Under the steel deck of a model tamper hangs a rocker that shakes two picks. Design the piece that carries its pivot. The pivot axis is the datum.
1. The deck's underside is 80 mm above it.
2. The rocker's two side plates are 8.8 mm apart, clamped on a bronze sleeve of 7.95 mm diameter that turns in this piece.
3. A lift screw comes down through the deck, directly above the pivot. With its 14 mm collar it reaches to 15 mm above the axis.
4. The rocker swings about 1° each way, five times a second.
5. If a pick jams, the drive rod loads the pivot with 570 N vertically, 26.5 mm to one side of the rocker's middle plane.
6. The parts below begin 40 mm under the axis.
7. 20 a year, indoors.

The screw comes down exactly where a plain strap would go, so I split the piece into two legs. The 20 mm gap clears the collar by 3 mm on each side, and its floor is 11 mm above the pivot, 4 mm below the screw's end.

The plate is 8 mm thick and leaves 0.4 mm to each side plate. The jam load acts 26.5 mm off its plane and bends it sideways with 15 N m. The two legs are narrowest just above the gap's floor, about 10 mm each: 15,100 / (2 x 10 x 8² / 6) = 71 MPa, against 235 for S235. Above that they widen to 16 mm at the deck, which gives more length for the weld.

The outline is laser-cut, with 4 mm radii in the corners of the gap. Steel welds straight to the deck. The 8 mm pivot hole is reamed after welding, so that it ends up true to the deck.

CAD program (CadQuery, mm):

```python
"""Hanger, drawn lying flat. The origin is on the pivot axis, which runs along z; y points up to the deck."""

import cadquery as cq

DECK_T = 4
DECK_TOP = 446
DECK_Z = DECK_TOP - DECK_T
SHAFT_Z = 462
ROD_L = 100
ROCKER_Z = SHAFT_Z - ROD_L
ARM_T = 8
CHEEK_EDGE = 10
PIVOT_HOLE = 8
HANGER_W, HANGER_GAP, HANGER_CROTCH = 52, 20, 11

top = DECK_Z - ROCKER_Z
half = [(CHEEK_EDGE - 2, -CHEEK_EDGE), (HANGER_GAP, HANGER_CROTCH), (HANGER_W / 2, top), (HANGER_GAP / 2, top), (HANGER_GAP / 2, HANGER_CROTCH)]

hanger = (
    cq.Workplane("XY")
    .polyline(half + [(-x, y) for x, y in reversed(half)])
    .close()
    .extrude(ARM_T)
    .edges("|Z")
    .filter(lambda e: e.Center().y < top - 1)
    .fillet(4)
    .faces(">Z")
    .workplane(origin=(0, 0, 0))
    .hole(PIVOT_HOLE)
)

result = hanger
```
